Two half-round lengths of mahogany are glued into a full round at the foot of a folding pole ladder. They need a metal end that hoops them together, finishes the pole and carries the rubber sole.

Datum: the end of the wood, on the pole's axis.
- Wood: 39 mm radius, with a 2 mm chamfer round the end.
- Leather covers, 40 mm radius outside, begin 50.8 mm up. Their cut edges should be shielded.
- Sole: 74 mm across, on the outer end, held by two 3.5 mm screws into the wood, 16 mm each side of the glue joint.

The foot takes up to 1,000 N, and knocks. It is in full view beside brass-fitted bookcases. At 200 a year we can afford a turned former, but no press dies.

A seamless cup hoops the joint best, and spinning makes one over a plain former. Brass C260 is ductile enough and matches the room. The sheet is 1.2 mm.

The inside radius is 39.3 mm, which leaves 0.3 mm for glue round the wood. The inside corner is 2.5 mm, about twice the sheet, so the metal flows round it, and the wood's chamfer makes room for it. At 52 mm overall the cup's rim meets the leather and stands 0.5 mm above it, so the cut edge is covered from the side. The blank is about 150 mm across, under twice the cup's 81 mm.

Six 1.7 mm holes at half height take brass pins, three into each half, so neither half depends on glue alone. Two 3.6 mm holes in the end pass the sole's screws.

The part in CadQuery (millimetres):

```python
"""Round cap. Its outer end is on z = 0; the wood's end, the brief's datum, is at z = CAP_T."""

import cadquery as cq

POLE_R = 40
LEATHER = 1
WOOD_R = POLE_R - LEATHER
CAP_T = 1.2
CAP_IN_R = WOOD_R + 0.3  # it slips over the wood
CAP_R = CAP_IN_R + CAP_T
CAP_H = 52
CAP_CORNER = 2.5  # inside
ROUND_SCREWS = [(16, 0), (-16, 0)]
PIN_HOLE_D = 1.7
PIN_Z = CAP_H / 2
CAP_PIN_ANGLES = [9, 90, 171, 189, 270, 351]  # round the pole from the front seam
SCREW_HOLE_D = 3.6


cap = (
    cq.Workplane("XY")
    .circle(CAP_R)
    .extrude(CAP_H)
    .edges("<Z")
    .fillet(CAP_CORNER + CAP_T)
    .faces(">Z")
    .shell(-CAP_T)
)

pin = (
    cq.Workplane("XZ", origin=(0, -(CAP_R - 2 * CAP_T), PIN_Z))
    .circle(PIN_HOLE_D / 2)
    .extrude(3 * CAP_T)
)
for angle in CAP_PIN_ANGLES:
    cap = cap.cut(pin.rotate((0, 0, 0), (0, 0, 1), angle))

cap = (
    cap.faces("<Z")
    .workplane(origin=(0, 0, 0))
    .pushPoints(ROUND_SCREWS)
    .hole(SCREW_HOLE_D)
)

result = cap
```
